When an SFP module is unlatched, it has to move forward about 1 mm by itself, or it latches again. This spring pushes on its flat end. Each cage has eight, so we need 800,000 a year.

Datum: the connector's front face, x forward, y from the middle, z from the pocket's middle.

- Seat: a pocket in glass-filled plastic, 3.0 high and 10.6 wide, 2.25 deep. Within y = ±3.4 its floor is 0.6 deeper.
- Ahead of the face, the room in z is from -2.3 (cage wall) to +1.5 (card slot).
- The module's end is pushed to x = 1.3 at most, and rests near x = 1.45 when latched.
- Force on a latched module: 11.5 to 22 N, and at least 8 N on the shortest.
- It must stay in its pocket without a fastener, and keep its force after many insertions.

Only 3.8 mm is free in height, but more than 10 in width, so the spring's length has to lie across the port. A strip of 301 spring steel, 0.3 thick and 2.85 high, has a flat back and two arms that cross in front of it. Crossing gives each arm a lever of about 6 mm.

The crests stand 3.0 ahead of the face when free, so the module bends them by 1.7. I expect 13 N there and 12 N latched, still to be measured. At the knee, 6.5 N x 6 mm over 2.85 x 0.3² / 6 is about 910 MPa, which calls for a high temper.

The arms taper to 0.6, one along the upper edge and one along the lower. That evens out the stress and lets them pass each other. Two barbs on the back are 3.2 high and bite 0.1 into each side of the pocket.

The model, in FreeCAD:

```python
"""Kick-out spring. The connector's front face is at x = 14.45 here; y and z are from the pocket's middle."""

import FreeCAD as App
import Part
from FreeCAD import Vector

SPRING_T, SPRING_R, SPRING_H = 0.3, 1.2, 2.85
SPRING_LINE = [(12.35, 5.05), (14.95, 5.05), (17.35, -1.1), (17.25, -1.8)]
SPRING_TAPER = [(1.1, SPRING_H), (2.2, 1.95), (5.8, 0.6)]  # (from the knee, height)
POCKET_H = 3
SPRING_BARB_Y, SPRING_BARB_W, SPRING_BITE = 3.2, 0.8, 0.1


def prism(points, direction):
    """Closed polygon through the points, extruded along a vector."""
    return Part.Face(Part.makePolygon(points + points[:1])).extrude(direction)


def strip(line, width, t, r):
    """Strip bent to the right along a middle line of (x, y) points, centred on z = 0."""
    points = [Vector(x, y, 0) for x, y in line]
    steps = [(b - a).normalize() for a, b in zip(points, points[1:])]
    normals = [Vector(-d.y, d.x, 0) for d in steps]
    normals = [normals[0], *normals, normals[-1]]

    def side(distance):
        return [
            p + (m + n) * (distance / (1 + m.dot(n)))
            for p, m, n in zip(points, normals, normals[1:])
        ]

    outer, inner = side(t / 2), side(-t / 2)
    bottom = Vector(0, 0, -width / 2)
    part = prism([p + bottom for p in outer + inner[::-1]], Vector(0, 0, width))
    # the inside of each bend first, so that the outside never cuts through the strip
    for corners, radius in ((inner, r), (outer, r + t)):
        for p in corners[1:-1]:
            edge = min(part.Edges, key=lambda e: e.CenterOfMass.distanceToPoint(p))
            part = part.makeFillet(radius, [edge])
    return part


def spring_arm():
    """Half of the back and one arm, which tapers so that it is evenly stressed and passes the other arm."""
    knee, crest = (Vector(x, y, 0) for x, y in SPRING_LINE[1:3])
    along = (crest - knee).normalize()
    across = along.cross(Vector(0, 0, -1))
    cut = [(u, SPRING_H / 2 - h) for u, h in SPRING_TAPER]
    end = 2 * cut[-1][0]
    cut += [(end, cut[-1][1]), (end, -SPRING_H / 2)]
    start = knee - across * SPRING_R
    taper = prism(
        [start + along * u + Vector(0, 0, z) for u, z in cut],
        across * (2 * SPRING_R),
    )
    arm = strip([(SPRING_LINE[0][0], 0), *SPRING_LINE], SPRING_H, SPRING_T, SPRING_R)
    return arm.cut(taper)


def spring_barb(y):
    """Barb on the back, centred on y."""
    height = POCKET_H + 2 * SPRING_BITE
    corner = Vector(SPRING_LINE[0][0] - SPRING_T / 2, y - SPRING_BARB_W / 2, -height / 2)
    barb = Part.makeBox(SPRING_T, SPRING_BARB_W, height, corner)
    edges = [e for e in barb.Edges if e.BoundBox.XLength > SPRING_T / 2]
    return barb.makeFillet(SPRING_T / 2, edges)


arm = spring_arm()
barbs = [spring_barb(y) for y in (-SPRING_BARB_Y, SPRING_BARB_Y)]

other_arm = arm.rotated(Vector(0, 0, 0), Vector(1, 0, 0), 180)
result = arm.fuse([other_arm, *barbs]).removeSplitter()
Part.show(result)
```
